Both fingers of a gripper run in one rail on 3 mm balls. Heights count from the ball centres, x from the middle of the hand.

Each finger's carriage is 12 mm wide and reaches from -3.5 to +2.5 mm in height. Its two ball rows lie at y = ±6.35. With its end plates a carriage covers x = 0.3 to 24.2 closed and 7.3 to 31.2 open; the other mirrors it.

The body above has its face at +6.5, with M3 screws at x = ±26 and 2.5 mm dowels, 2.5 mm proud, at (22.5, -5) and (-22.5, 5). Two levers 5 mm thick reach down through the rail and sweep |x| = 7.5 to 19.5.

If one finger alone meets the work, its jaw may press 54.5 mm below the balls with 170 N, a tilting moment of 9.3 N m. No play is allowed. A cover leaves 65 × 28 mm; 1,500 a year.

The tilting moment falls on the end balls. With six balls bunched in each row, the outer ones carry 9,270 × 7.5/315 = 221 N each, up or down. As the tracks bear at 45°, each of these balls presses on its track with 221/cos 45° = 312 N. That needs hard tracks, so I use 420 stainless, milled soft, with the tracks induction hardened and ground.

The tracks are gothic arches of 1.56 mm flank radius. They bear at 45°, so a single row on each side holds the finger up, down and sideways, and the balls can be picked for a light preload.

The channel is 13.4 mm wide, 0.7 mm clear of the carriage on each side. About 2.7 mm of wall stands behind each track. The back is 3.5 mm thick, over one diameter for the M3 threads. The dowel holes step down to 2.2 mm so that a dowel cannot drop onto a finger.

Two slots 17 mm long let the levers through and leave a 10 mm bridge. At 62.5 mm the rail just covers the open carriages.

The model, in FreeCAD:

```python
"""Guide rail. It is built up from its underside at z = 0, 2.5 mm below the ball centres; RAIL_Z and TRACK_Z count from the fingertips."""

import FreeCAD as App
import Part
from FreeCAD import Vector
from math import sqrt

SIDES = (1, -1)
DOWN = Vector(0, 0, -1)
EDGE = 0.3
RAIL_H = 9
RAIL_Z = 22
LEVER_BODY_Z = RAIL_Z + RAIL_H
SMALL_DOWEL_D = 2.5
SMALL_DOWEL_PROUD = 2.5
CLOSE_PLAY = 0.03
RAIL_SCREW_X = 26
RAIL_DOWELS = [(22.5, -5), (-22.5, 5)]
ARM = 13.5
SHAFT_Z = 7
PIVOT_Z = LEVER_BODY_Z + SHAFT_Z
RAIL_L, RAIL_W, RAIL_CHAMFER, RAIL_CORNER_R, RAIL_STEP, RAIL_STEP_Z = 62.5, 21.2, 1.2, 0.6, 0.1, 4.5
CHANNEL_W, CHANNEL_H, RAIL_SLOT_L, RAIL_SLOT_W, RAIL_BRIDGE = 13.4, 5.5, 17, 5.6, 10
BALL_D = 3
BALL_Y = 6.35
TRACK_Z = PIVOT_Z - ARM
ARCH_R = 0.52 * BALL_D  # each track is a gothic arch of two flanks that bear at 45 degrees
ARCH_SHIFT = (ARCH_R - BALL_D / 2) / sqrt(2)  # from a ball's centre to a flank's, across and in height


def drilling(at, d, depth, mouth, ream=None):
    """A hole from its mouth inward. ream is (diameter, depth); mouth is the chamfer on the fit or thread."""
    wide, length = ream or (d, depth)
    points = [(0, -1), (wide / 2 + mouth, -1), (wide / 2 + mouth, 0), (wide / 2, mouth), (wide / 2, length)]
    if length < depth:
        points += [(d / 2, length), (d / 2, depth)]
    points += [(0, depth), (0, -1)]
    outline = Part.makePolygon([at + Vector(r, 0, -t) for r, t in points])
    return Part.Face(outline).revolve(at, DOWN, 360)


RAIL_HOLES = {
    "threads": [drilling(Vector(s * RAIL_SCREW_X, 0, RAIL_H), 3, RAIL_H - CHANNEL_H, 0.2) for s in SIDES],
    "dowels": [drilling(Vector(x, y, RAIL_H), 2.2, RAIL_H - CHANNEL_H, EDGE, ream=(SMALL_DOWEL_D + CLOSE_PLAY, SMALL_DOWEL_PROUD + 0.5))
               for x, y in RAIL_DOWELS],  # the step keeps a dowel out of the fingers' way
}


def both_sides(corners):
    """The right half of an outline, followed by its mirror image."""
    return corners + [(-y, z) for y, z in reversed(corners)]


def track_room(y, z):
    """The room of a ball row: all that lies within the four flanks round it."""
    tip = sqrt(ARCH_R ** 2 - ARCH_SHIFT ** 2) - ARCH_SHIFT
    mid = BALL_D / 2 / sqrt(2)
    centre = Vector(-RAIL_L, y, z)
    tips = [Vector(0, tip, 0), Vector(0, 0, tip), Vector(0, -tip, 0), Vector(0, 0, -tip)]
    mids = [Vector(0, mid, mid), Vector(0, -mid, mid), Vector(0, -mid, -mid), Vector(0, mid, -mid)]
    arcs = [Part.Arc(centre + tips[i], centre + mids[i], centre + tips[(i + 1) % 4]).toShape() for i in range(4)]
    return Part.Face(Part.Wire(arcs)).extrude(Vector(2 * RAIL_L, 0, 0))


def slot(x):
    """A slot along x through the full height, centred on x."""
    r = RAIL_SLOT_W / 2
    end = RAIL_SLOT_L / 2
    a, b = Vector(x - end + r, -r, 0), Vector(x + end - r, -r, 0)
    c, d = Vector(x + end - r, r, 0), Vector(x - end + r, r, 0)
    outline = Part.Wire([
        Part.LineSegment(a, b).toShape(),
        Part.Arc(b, Vector(x + end, 0, 0), c).toShape(),
        Part.LineSegment(c, d).toShape(),
        Part.Arc(d, Vector(x - end, 0, 0), a).toShape(),
    ])
    return Part.Face(outline).extrude(Vector(0, 0, RAIL_H))


half, wall = RAIL_W / 2, CHANNEL_W / 2
section = [(wall, CHANNEL_H), (wall, 0), (half - EDGE, 0), (half, EDGE), (half, RAIL_STEP_Z),
           (half - RAIL_STEP, RAIL_STEP_Z), (half - RAIL_STEP, RAIL_H - RAIL_CHAMFER), (half - RAIL_STEP - RAIL_CHAMFER, RAIL_H)]
points = [Vector(-RAIL_L / 2, y, z) for y, z in both_sides(section)]
rail = Part.Face(Part.makePolygon(points + points[:1])).extrude(Vector(RAIL_L, 0, 0))

block = Part.makeBox(RAIL_L, RAIL_W, RAIL_H, Vector(-RAIL_L / 2, -RAIL_W / 2, 0))
block = block.makeFillet(RAIL_CORNER_R, [e for e in block.Edges if e.BoundBox.ZLength > RAIL_H / 2])
rail = rail.common(block)

rail = rail.cut([track_room(s * BALL_Y, TRACK_Z - RAIL_Z) for s in SIDES])
rail = rail.cut([slot(s * (RAIL_BRIDGE + RAIL_SLOT_L) / 2) for s in SIDES])
for group in RAIL_HOLES.values():
    rail = rail.cut(group)

result = rail.removeSplitter()
Part.show(result)
```
